We need the bottom plate of a caged quadcopter, 300 a year. It ties the lower ends of the posts and carries the feet. Take its centre as datum, x left, y aft.

M3 screws enter posts at (±95, ±152), (±154.1, ±123.2), (±168.4, ±59), (±35, ±122), (±95, 0), (±165, 0) and (±38, ±19). At the first three groups a soft foot clips over the edge. Its slot is 1.8 mm high, made to pinch a 2 mm plate, and ends 3.8 mm outside the post's axis.

Propellers of 63.7 mm radius turn above (±95, ±77) and must come out downward. Two sensors look down from (-6, -24) and (7, -24), up to 9 mm above the plate, one with a 42 degree view. A centre foot snaps into a 6 mm hole at the datum. A landing can put 280 N on one foot. The shop has no carbon sheet.

Phenolic laminate, 2 mm thick as the feet require, is drilled and routed to shape in one piece.

Four open rings do most of the work. A 143 mm bore passes the propeller with 7.8 mm all round. The outer radius of 78.5 mm puts the ring's edge 3.5 mm outside the post axis, just short of the end of the foot's slot. The ring is then 7 mm wide with the screws on its middle line, and 1.9 mm of laminate remains on each side of a 3.2 mm hole. That is the thinnest section, and a hard fall will find it first.

There are no spokes, since no motor sits here. A window 40 mm wide, from 13 to 55 mm ahead of the centre, gives both sensors a clear view; its twin aft saves mass. Further windows lighten the sides and ends, with a cross brace left at the rear. Solid laminate stays round the centre foot.

CAD program (CadQuery, mm):

```python
"""Lower plate."""

import math
import cadquery as cq

MOTOR_X, MOTOR_Y = 95, 77
LOWER_T = 2
RING_BORE = 143
LOWER_RING_R = 78.5
POST_CIRCLE_R = 75
END_WAIST, SIDE_WAIST, SIDE_BAR = 130, 168.5, 7
CORNER_ANGLE = 38
END_FOOT = (MOTOR_X, MOTOR_Y + POST_CIRCLE_R)
CORNER_FOOT = (MOTOR_X + POST_CIRCLE_R * math.cos(math.radians(CORNER_ANGLE)), MOTOR_Y + POST_CIRCLE_R * math.sin(math.radians(CORNER_ANGLE)))
SIDE_FOOT = (168.4, 59)
END_POST, INNER_POST = (35, 122), (38, 19)
WINDOW_R = 2
LATTICE_Y, LATTICE_CROSS, LATTICE_BAR, LATTICE_ANGLE = (61, 109), 85, 6, 32
END_SLOT = [(-21, 116), (21, 116), (24, 125), (-24, 125)]
NOSE_WINDOW = [(-24, -124), (24, -124), (18, -100), (-18, -100)]
BAY_WINDOW = [(0, 13), (20, 23), (20, 55), (-20, 55), (-20, 23)]
WAIST_WINDOW = [(12, 0), (38, -12.5), (64, 0), (38, 12.5)]
NOSE_HOLE_Y, NOSE_HOLE_D = -68, 12
M3_HOLE = 3.2
STEM_D = 6
QUARTERS = [(-1, -1), (1, -1), (1, 1), (-1, 1)]
MOTORS = [(i * MOTOR_X, j * MOTOR_Y) for i, j in QUARTERS]
FEET = [(i * x, j * y) for i, j in QUARTERS for x, y in (END_FOOT, CORNER_FOOT, SIDE_FOOT)]
INNER_POSTS = [(i * INNER_POST[0], j * INNER_POST[1]) for i, j in QUARTERS]
OUTER_POSTS = (FEET + [(i * END_POST[0], j * END_POST[1]) for i, j in QUARTERS]
               + [(i * x, 0) for i in (-1, 1) for x in (MOTOR_X, SIDE_WAIST - SIDE_BAR / 2)])
POSTS = OUTER_POSTS + INNER_POSTS


def cage_outline(ring_r):
    """Four rings, joined by hollow arcs at the ends and the sides."""
    def hollow_radius(along, across, waist):
        return (along ** 2 + (waist - across) ** 2 - ring_r ** 2) / (2 * (ring_r - waist + across))

    end_r, side_r = hollow_radius(MOTOR_X, MOTOR_Y, END_WAIST), hollow_radius(MOTOR_Y, MOTOR_X, SIDE_WAIST)
    motor = cq.Vector(MOTOR_X, MOTOR_Y, 0)
    end = motor + (cq.Vector(0, END_WAIST + end_r, 0) - motor).normalized() * ring_r
    side = motor + (cq.Vector(SIDE_WAIST + side_r, 0, 0) - motor).normalized() * ring_r
    ring_top = MOTOR_Y + ring_r
    return (
        cq.Workplane("XY")
        .moveTo(-end.x, -end.y)
        .threePointArc((0, -END_WAIST), (end.x, -end.y))
        .threePointArc((MOTOR_X, -ring_top), (side.x, -side.y))
        .threePointArc((SIDE_WAIST, 0), (side.x, side.y))
        .threePointArc((MOTOR_X, ring_top), (end.x, end.y))
        .threePointArc((0, END_WAIST), (-end.x, end.y))
        .threePointArc((-MOTOR_X, ring_top), (-side.x, side.y))
        .threePointArc((-SIDE_WAIST, 0), (-side.x, -side.y))
        .threePointArc((-MOTOR_X, -ring_top), (-end.x, -end.y))
        .close()
    )


def clear_of_rings(body):
    """Cut the four ring discs away, each with its seam on the outer side."""
    for x, y in MOTORS:
        plane = cq.Plane(origin=(x, y, 0), xDir=(x, 0, 0), normal=(0, 0, 1))
        body = body.cut(cq.Workplane(plane).circle(LOWER_RING_R).extrude(LOWER_T))
    return body


def side_windows():
    """The three-cornered openings between the rings and the side bars."""
    length = SIDE_WAIST - SIDE_BAR - MOTOR_X
    windows = (
        cq.Workplane("XY")
        .rarray(2 * MOTOR_X + length, 1, 2, 1)
        .rect(length, MOTOR_Y + 10)
        .extrude(LOWER_T)
    )
    return clear_of_rings(windows).edges("|Z").fillet(1.5 * WINDOW_R)


def lattice(end):
    """Four openings round a cross brace, between the rings at the front (-1) or the rear (1)."""
    windows = clear_of_rings(
        cq.Workplane("XY", origin=(0, end * sum(LATTICE_Y) / 2, 0))
        .rect(MOTOR_X, LATTICE_Y[1] - LATTICE_Y[0])
        .extrude(LOWER_T)
    )
    for i in (-1, 1):
        windows = windows.cut(
            cq.Workplane("XY", origin=(0, end * LATTICE_CROSS, 0))
            .transformed(rotate=(0, 0, i * LATTICE_ANGLE))
            .rect(MOTOR_X, LATTICE_BAR)
            .extrude(LOWER_T)
        )
    return windows.edges("|Z").fillet(WINDOW_R)


def window(points, turn=0):
    return (
        cq.Workplane("XY")
        .polyline(points)
        .close()
        .extrude(LOWER_T)
        .edges("|Z")
        .fillet(WINDOW_R)
        .rotate((0, 0, 0), (0, 0, 1), turn)
    )


openings = [side_windows(), lattice(1), window(BAY_WINDOW), window(BAY_WINDOW, 180), window(END_SLOT), window(NOSE_WINDOW), window(WAIST_WINDOW), window(WAIST_WINDOW, 180)]
plate = (
    cage_outline(LOWER_RING_R)
    .extrude(LOWER_T)
    .pushPoints(MOTORS)
    .circle(RING_BORE / 2)
    .cutThruAll()
)
for opening in openings:
    plate = plate.cut(opening)

holes = [([(0, NOSE_HOLE_Y)], NOSE_HOLE_D), (POSTS, M3_HOLE), ([(0, 0)], STEM_D)]
for points, diameter in holes:
    plate = plate.cut(cq.Workplane("XY").pushPoints(points).circle(diameter / 2).extrude(LOWER_T))

result = plate
```
